In a scissor lift under a conveyor, a crossbeam is drawn along x by a screw and takes the feet of both scissors with it. From the beam's middle, bronze sleeves of 6.1 mm bore begin 181 mm out on each side, on the beam's axis: 9.9 mm in diameter for the first 5.5 mm, where a scissor link turns, and 16 mm beyond. The guide rails react at 194.5 mm. An M10 screw passes through the middle along x. Its bronze nut bears on the beam's +x side with a face 50 mm wide and 20 high, which has two 5.5 mm holes 34 mm apart. Normal pull is 700 N, but a hand forcing the crank at the end of travel makes it 4,500 N. The rails' feet leave 13.8 mm below the axis. 300 a year, in warm air.

The forced crank decides the section. Half of 4,500 N at 194.5 mm gives 438 N m at the middle, just where the screw's hole weakens the beam.

The height is limited from below, so I put the depth along the pull: 30 mm in x and 25 mm high, which leaves 1.3 mm over the rails' feet. With a 10.2 mm hole the section modulus is (25 - 10.2) x 30² / 6 = 2,220 mm³, and the stress 197 MPa. S235 would be left with hardly any margin; S355 has a factor of 1.8.

It is a sawn length of bright flat bar, 362 mm long, so the drawn faces serve as they are and only holes are made. Each end has an M6 thread 20 mm deep for the screw through its sleeve. Two M5 threads, 15 mm deep, hold the nut on the +x face. The screw's hole is plain and clears the thread, so only the nut guides it. The bar is zinc plated.

The part in build123d (millimetres):

```python
"""Carriage bar."""

import math
from build123d import *

X = Vector(1, 0, 0)
Y = Vector(0, 1, 0)
SIDES = (-1, 1)
CONVEYOR_W = 392
GIRDER_T = 3
INSIDE = CONVEYOR_W / 2 - GIRDER_T  # from the middle to a guide rail's inner face
SLEEVE_L = 11.5
SLOT_PLAY = 0.5
LIFT_BAR = (30, 25)
LIFT_BAR_SOCKET = 20
LIFT_NUT_SPAN = 34
LIFT_THREAD = 10
LIFT_BAR_HOLE = LIFT_THREAD + 0.2


def outline(*corners):
    """A closed outline through corners (u, v), or (u, v, radius) where it is rounded."""
    points = [Vector(*corner[:2]) for corner in corners]
    edges, ends = [], []
    for k, corner in enumerate(corners):
        here, radius = points[k], sum(corner[2:])
        back, on = (points[k - 1] - here).normalized(), (points[(k + 1) % len(points)] - here).normalized()
        half = math.radians(back.get_angle(on)) / 2
        ends.append([here + way * radius / math.tan(half) for way in (back, on)])
        if radius:
            crown = here + (back + on).normalized() * radius * (1 / math.sin(half) - 1)
            edges.append(Edge.make_three_point_arc(ends[k][0], crown, ends[k][1]))
    edges += [Edge.make_line(a[1], b[0]) for a, b in zip(ends, ends[1:] + ends[:1]) if (b[0] - a[1]).length > 1e-6]
    face = Face(Wire(edges))
    return face if face.normal_at().Z > 0 else -face


def panel(u0, u1, v0, v1, radius=0):
    """A rectangle between limits."""
    return outline((u0, v0, radius), (u1, v0, radius), (u1, v1, radius), (u0, v1, radius))


def centred(width, height, radius=0):
    return panel(-width / 2, width / 2, -height / 2, height / 2, radius)


def prism(sketch, axis, start, end, mode=Mode.ADD):
    plane = Plane.YZ if axis == X else Plane.XZ if axis == Y else Plane.XY
    low, high = sorted((start, end))
    add(extrude(Pos(axis * low) * plane.location * sketch, high - low, dir=axis, mode=Mode.PRIVATE), mode=mode)


def rounds(d, axis, start, end, centres=((0, 0),), mode=Mode.ADD):
    with BuildSketch() as circles:
        with Locations(*centres):
            Circle(d / 2)
    prism(circles.sketch, axis, start, end, mode)


def holes(d, axis, start, end, centres=((0, 0),)):
    rounds(d, axis, start, end, centres, Mode.SUBTRACT)


def lift_bar(half):
    """A hand's full force on the crank, with the lift at its stop, bends it with 4500 N."""
    wide, high = LIFT_BAR
    prism(centred(wide, high), Y, -half, half)
    holes(LIFT_BAR_HOLE, X, -wide / 2, wide / 2)
    for s in SIDES:
        holes(6, Y, s * half, s * (half - LIFT_BAR_SOCKET))


with BuildPart() as p:
    lift_bar(INSIDE - SLEEVE_L - SLOT_PLAY)
    holes(5, X, 0, LIFT_BAR[0] / 2, [(s * LIFT_NUT_SPAN / 2, 0) for s in SIDES])

result = p.part
```
